Turned by hand with up to 3.5 N·m, this nut tightens the cable clamp of an outdoor plug, and it must not work loose even when it is hardly tightened.

Datum: the shoulder on the plug's neck where the nut's open end stops; distances run back. The neck is 32 mm across, with a 27.2 mm bore, and ends at 22 mm. From 15.8 mm it has a 35 × 1.5 thread. Between shoulder and thread stand two toothed combs, 47° apart, with crests at 17.3 mm radius; their teeth, 1.5 mm apart, follow the thread's helix and are steep against loosening. Inside the neck the nut pushes a ring, 17.6 mm bore and 26.8 mm outside, with 500 N, as far as 9.9 mm from the datum; it starts 12 mm further back. Cable of up to 14 mm passes through and gets bent about. A soft grip layer is moulded over the outside afterwards. 300,000 a year.

The nut has to reach over the neck for its thread and into it to push, so it is a threaded sleeve round a tube, joined by a 2.8 mm end wall. The tube, 16.2 mm bore and 23.6 mm outside, ends 9.9 mm from the open end. At 500 N it carries 2 MPa. The cable's exit is rounded to 3 mm against kinks.

Against loosening, three pawls are cut free in the sleeve by 1.4 mm slits. Each is about 10 mm long and 1.6 mm thick. Its toe stands in to 16.7 mm radius, 0.6 mm below the combs' crests, so the nut clicks six times a turn. The toe is longer than the 1.5 mm pitch and cannot drop between two teeth.

PA6 is tough enough for pawls and thread, and soft TPE can bond to it. Wells 8 mm deep, crossed by nine 1 mm ribs, replace what would be a thick moulded wall.

CAD program (CadQuery, mm):

```python
"""Gland nut."""

from math import radians, tan
import cadquery as cq

DRAFT = 0.6
SLOPE = tan(radians(DRAFT))
NECK_R = 16
GLAND_R = 17.5
LUG_R = 30.5
NUT_L, NUT_R, NUT_END_R = 25.5, 22.8, 19.4
SHELL_R, SLEEVE_R = 21.3, 19.4
RIB_T, RIB_ANGLES, PAWL_X, PAWL_W, SLIT_W = 1, (-18, 18, 60), -0.6, 6.6, 1.4
ENTRY_R, TRUMPET_R = 8.3, 3
PIT_CIRCLE_R, PIT_D = 14.6, 2.8
NUT_GATE = cq.Location((0, 0, 0), (1, 0, 0), 120) * cq.Location((-NUT_L, 0, PIT_CIRCLE_R))
TUBE_X, TUBE_R = -9.9, 11.8  # pushes thrust ring and collet
NUT_WALL, WELL_DEPTH, WELL_SLOPE = 2.8, 8, 0.1
PAWL_L, PAWL_T, PAWL_KNEE = 11, 1.6, -3.5
TOE_X, TOE_R = -2.5, 16.7  # the toe is longer than a pitch, and stands as far in as the thread's crests
PAWL_BACK_R, BAY_W = GLAND_R + PAWL_T, PAWL_W + 2 * SLIT_W
BELOW = cq.Plane((0, 0, 0), (1, 0, 0), (0, 1, 0))  # side view with the radius downward


def outline(*corners):
    """A polygon; a third number rounds that corner."""
    points = [corner[:2] for corner in corners]
    sketch = cq.Sketch().polygon([*points, points[0]])
    for x, y, *radius in corners:
        if radius:
            sketch = sketch.reset().vertices(cq.selectors.NearestToPointSelector((x, y, 0))).fillet(radius[0])
    return sketch.reset()


def turned(*corners):
    """The outline (x, radius) revolved about X."""
    return cq.Workplane(BELOW).placeSketch(outline(*corners)).revolve(360, (0, 0, 0), (1, 0, 0))


def wedge(x0, w0, x1, w1):
    """A bar that rises from the axis, w0 wide at x0 and w1 wide at x1."""
    return (
        cq.Workplane("XY")
        .polyline([(x0, -w0 / 2), (x1, -w1 / 2), (x1, w1 / 2), (x0, w0 / 2)])
        .close()
        .extrude(LUG_R)
    )


def around(part, count, start=0):
    """Copies of the part, evenly spaced about X."""
    copies = [part.rotate((0, 0, 0), (1, 0, 0), start + 360 * i / count).val() for i in range(count)]
    return cq.Workplane(obj=cq.Compound.makeCompound(copies))


def nut_cone():
    """Three pads under the skin wall in the pawls' bays and key the skin."""
    cone = turned((0, 0), (0, NUT_R), (-NUT_L, NUT_END_R, 0.8), (-NUT_L, 0))
    pad = turned(
        (0, NECK_R), (0, NUT_R - 0.1), (-PAWL_L - 1, NUT_R - 0.3, 1), (-PAWL_L - 3, NECK_R)
    ).intersect(wedge(-NUT_L, BAY_W + 2, 0, BAY_W + 3))
    return cone.union(around(pad, 3))


def nut_entry():
    """The cable's way through the nut, with a trumpet mouth against kinks."""
    return turned((TUBE_X, 0), (TUBE_X, ENTRY_R - 0.2), (-NUT_L, ENTRY_R, TRUMPET_R), (-NUT_L, TUBE_R),
                  (-NUT_L - 1, TUBE_R), (-NUT_L - 1, 0))


def nut_bore():
    """The threaded sleeve, which narrows at its mouth to the pawls' toes."""
    floor = NUT_WALL - NUT_L
    return turned((0, 0), (0, GLAND_R), (TOE_R - GLAND_R, TOE_R), (TOE_X, TOE_R), (PAWL_KNEE, GLAND_R), (floor, GLAND_R, 0.4),
                  (floor, TUBE_R + 0.15, 0.6), (TUBE_X, TUBE_R, 0.3), (TUBE_X, 0))


def nut_wells():
    """The wells between the ribs, and the bays that free three pawls to click over the neck's two combs, six times a turn."""
    pawl = turned(
        (PAWL_X, 0), (PAWL_X, TOE_R + PAWL_T), (PAWL_KNEE, PAWL_BACK_R - 0.3), (-PAWL_L, PAWL_BACK_R), (-PAWL_L, 0)
    ).intersect(
        turned((0, 0), (0, PAWL_W / 2), (-PAWL_L, PAWL_W / 2 + PAWL_L * SLOPE), (-PAWL_L, 0)).translate((0, 0, NECK_R))
    )
    wells = turned(
        (0, SLEEVE_R), (0, SHELL_R), (-WELL_DEPTH, SHELL_R - WELL_DEPTH * WELL_SLOPE), (-WELL_DEPTH, SLEEVE_R + 0.1)
    ).union(turned((0, 0), (0, GLAND_R + 0.15), (PAWL_KNEE, GLAND_R + 0.1), (PAWL_KNEE, 0)))
    rib = wedge(-WELL_DEPTH, RIB_T + 0.3, 0, RIB_T).translate((0, 0, PAWL_BACK_R))
    for angle in RIB_ANGLES:
        wells = wells.cut(around(rib, 3, angle))
    bay = turned(
        (0, NECK_R), (0, SHELL_R), (-PAWL_L, SHELL_R - PAWL_L * SLOPE), (-PAWL_L, NECK_R)
    ).intersect(wedge(-PAWL_L, BAY_W - 0.25, 0, BAY_W))
    return wells.union(around(bay, 3)).cut(around(pawl, 3))


nut = nut_cone()
for room in (nut_bore(), nut_entry(), nut_wells()):
    nut = nut.cut(room)

# Two pits and the gate's ring on the end face
pits = (
    cq.Workplane("YZ", origin=(-NUT_L, 0, 0))
    .pushPoints([(0, PIT_CIRCLE_R), (0, -PIT_CIRCLE_R)])
    .circle(PIT_D / 2)
    .extrude(1)
)
ring = cq.Workplane("XZ").moveTo(0, PIT_D / 2).circle(0.25).revolve(360, (0, 0, 0), (1, 0, 0))
nut = nut.cut(pits).cut(cq.Workplane(obj=ring.val().moved(NUT_GATE)))

result = nut
```
